Design the output of a small planetary gearbox, 8,000 a year: it carries three planets on 3 mm hardened pins, at 7.8 mm radius and 120 degrees apart, and turns in two 8 x 19 x 6 mm ball bearings whose inner rings are 11.2 mm outside. Counted forward from the inner bearing's rear face, the bearings fill 0 to 6 and 7 to 13 mm, the planets end at -4.8 mm, a 9.3 mm sun gear ends at -4.5 mm, and the chamber behind the bearings is 22.5 mm wide; a coupling of 8 mm bore needs the shaft to end at 31 mm, with a flat 15 mm long and 7 mm across. It must bear 4 N m, 100 N sideways at 23.5 mm and 50 N endways in both directions, with end play that can be set at assembly.

Shaft and carrier are one piece, so no joint between them has to pass the 4 N m. Each pin takes 4 / (3 × 0.0078) = 171 N and is pressed with 0.02 mm of grip into a hole through the 4 mm thick disc. The disc is 21.5 mm across, 0.5 mm clear of the chamber all round.

A shoulder 10.5 mm across and 0.4 mm high touches only the bearing's inner ring and keeps the disc off the outer one. A groove 7.6 mm across and 0.9 mm wide, ending at 14 mm, takes a circlip over a shim that sets the end play. The sun ends only 0.1 mm from the disc's face, so a recess 10.2 mm wide and 0.8 mm deep gives it room.

Even a 7 mm round, which fits inside the flatted section, would see only 4000 / 67 = 59 MPa in torsion. Heat-treated 42CrMo4 bar is turned, the pin holes are reamed, and the 8 mm diameter is ground to h6.

The part in CadQuery (millimetres):

```python
"""Output shaft. Shaft and planet carrier in one; z = 0 faces the planets, and the flat faces +x."""

import cadquery as cq

PRESS = 0.02
EDGE = 0.2
ADAPTER_L = 6
RING_L, HOUSING_L = 13, 12
BOSS_H = 2
RIB_L = 1
PLANETS = 3
ORBIT = 7.8
PIN_D = 3
SHAFT_D, SHAFT_CHAMFER = 8, 0.4  # h6 from shoulder to tip
FLAT_ACROSS = 7
SHAFT_OUT, FLAT_L = 20, 15
CARRIER_D, CARRIER_T, SHOULDER_D, SHOULDER_H = 21.5, 4, 10.5, 0.4
SUN_ROOM_D, SUN_ROOM_DEPTH = 10.2, 0.8
OUTPUT_BEARING = (8, 19, 6, 11.2, 3.2)  # 698: bore, outside, width, inner ring's outside, ball
SHIM_T = 0.2
GROOVE_D, GROOVE_W, CLIP_T = 7.6, 0.9, 0.8  # DIN 471, 8 x 0.8
RING_Z = ADAPTER_L
HOUSING_Z = RING_Z + RING_L
FACE_Z = HOUSING_Z + HOUSING_L
FRONT_BEARING_Z = FACE_Z + BOSS_H - OUTPUT_BEARING[2]
INNER_BEARING_Z = FRONT_BEARING_Z - RIB_L - OUTPUT_BEARING[2]
CARRIER_Z = INNER_BEARING_Z - SHOULDER_H - CARRIER_T
CLIP_Z = FACE_Z + BOSS_H + SHIM_T
OUTPUT_L = FACE_Z + SHAFT_OUT - CARRIER_Z
GROOVE_END = CLIP_Z + CLIP_T - CARRIER_Z


def half_section(*corners):
    """The half section of a round piece through (diameter, height) corners."""
    return cq.Workplane("XZ").polyline([(d / 2, z) for d, z in corners]).close()


shoulder = CARRIER_T + SHOULDER_H
shaft = (
    half_section((0, SUN_ROOM_DEPTH), (SUN_ROOM_D, SUN_ROOM_DEPTH), (SUN_ROOM_D, 0), (CARRIER_D, 0), (CARRIER_D, CARRIER_T),
                 (SHOULDER_D, CARRIER_T), (SHOULDER_D, shoulder), (SHAFT_D, shoulder), (SHAFT_D, GROOVE_END - GROOVE_W),
                 (GROOVE_D, GROOVE_END - GROOVE_W), (GROOVE_D, GROOVE_END), (SHAFT_D, GROOVE_END), (SHAFT_D, OUTPUT_L),
                 (0, OUTPUT_L))
    .revolve(360, (0, 0, 0), (0, 1, 0))
    .edges(">Z").chamfer(SHAFT_CHAMFER)
    .edges(cq.selectors.RadiusNthSelector(-1)).chamfer(EDGE)
)
flat = (
    cq.Workplane("XY")
    .box(SHAFT_D, SHAFT_D, FLAT_L, centered=(False, True, False))
    .translate((FLAT_ACROSS - SHAFT_D / 2, 0, OUTPUT_L - FLAT_L))
)
result = (
    shaft.cut(flat)
    .faces("<Z").workplane(origin=(0, 0, 0))
    .polarArray(ORBIT, 0, 360, PLANETS)
    .cskHole(PIN_D - PRESS, PIN_D + 2 * EDGE, 90)
)
```
